Under this cap a red marker, 10.5 mm across at most, shows whether a valve is open. People must see it from all sides at 2 m.

Datum is the outer face of the plastic cover into which the cap screws:
- thread M18 × 1.5, from 3.2 to 11 mm below the face;
- above the thread, a counterbore 20.4 mm across and 2.5 mm deep, opening to 21.1 mm at the face, for an 18 × 1.5 O-ring;
- the marker rises to 15.1 mm above the face, and must not touch;
- up to 30 mm of height is free.

The cap keeps out wash water. There is no pressure inside, but it may be knocked. It is screwed in and out by hand, with about 0.5 Nm. Ambient to 60 °C. Make 6,000 a year.

Clear and tough against knocks: that is polycarbonate, injection moulded in one piece with its thread.

The cap stands 21.5 mm high with a 2.5 mm roof, so the marker stops 3.9 mm short of it. The bore starts at 14.2 mm and narrows with the draft to about 13.5 mm, which leaves at least 1.5 mm round the marker. The visible wall is an even 2.7 mm, since outside and bore taper together; uneven walls would sink and distort the view.

The thread is 7.5 mm long. Under its root only about 1 mm of wall is left, enough for half a newton metre by hand but not for a spanner, so the cap has no flats. A plain 18 mm neck above it squeezes the O-ring by 20% in the counterbore. The 24 mm flange covers the counterbore's 21.1 mm mouth and stops the cap on the cover's face.

CAD program (FreeCAD, mm):

```python
"""Cap."""

import FreeCAD as App
import Part
from FreeCAD import Vector
from math import radians, sin, tan

DRAFT = tan(radians(0.6))
CAP_D, CAP_H, CAP_BORE, CAP_TOP_T = 19.4, 21.5, 14.2, 2.5
CAP_THREAD = 18
CAP_THREAD_L = 10
CAP_FLANGE_D = 24


def outline(points):
    """Half section of a round piece from corners (diameter, height) or (diameter, height, corner radius)."""
    corners = [Vector(d / 2, 0, z) for d, z, *_ in points]
    bends = []
    for i, corner in enumerate(corners):
        if len(points[i]) == 3:
            radius = points[i][2]
            back = (corners[i - 1] - corner).normalize()
            ahead = (corners[(i + 1) % len(corners)] - corner).normalize()
            half_angle = back.getAngle(ahead) / 2
            start = corner + back * (radius / tan(half_angle))
            middle = corner + (back + ahead).normalize() * (radius / sin(half_angle) - radius)
            end = corner + ahead * (radius / tan(half_angle))
            bends.append((start, middle, end))
        else:
            bends.append((corner,))
    edges = []
    for i, bend in enumerate(bends):
        edges.append(Part.makeLine(bends[i - 1][-1], bend[0]))
        if len(bend) == 3:
            edges.append(Part.Arc(*bend).toShape())
    return Part.Face(Part.Wire(edges))


def drafted(d, length):
    return d + 2 * DRAFT * length


CAP_ROOM = [(CAP_BORE, -CAP_THREAD_L), (drafted(CAP_BORE, -CAP_H - CAP_THREAD_L), CAP_H - CAP_TOP_T, 0.8), (0, CAP_H - CAP_TOP_T)]
points = [*CAP_ROOM, (0, CAP_H), (drafted(CAP_D, -CAP_H), CAP_H, 2), (CAP_D, 1.8, 0.8), (CAP_FLANGE_D, 1.8, 0.8), (CAP_FLANGE_D, 0), (CAP_THREAD, 0), (CAP_THREAD, -CAP_THREAD_L)]

result = outline(points).revolve(Vector(0, 0, 0), Vector(0, 0, 1), 360)
Part.show(result)
```
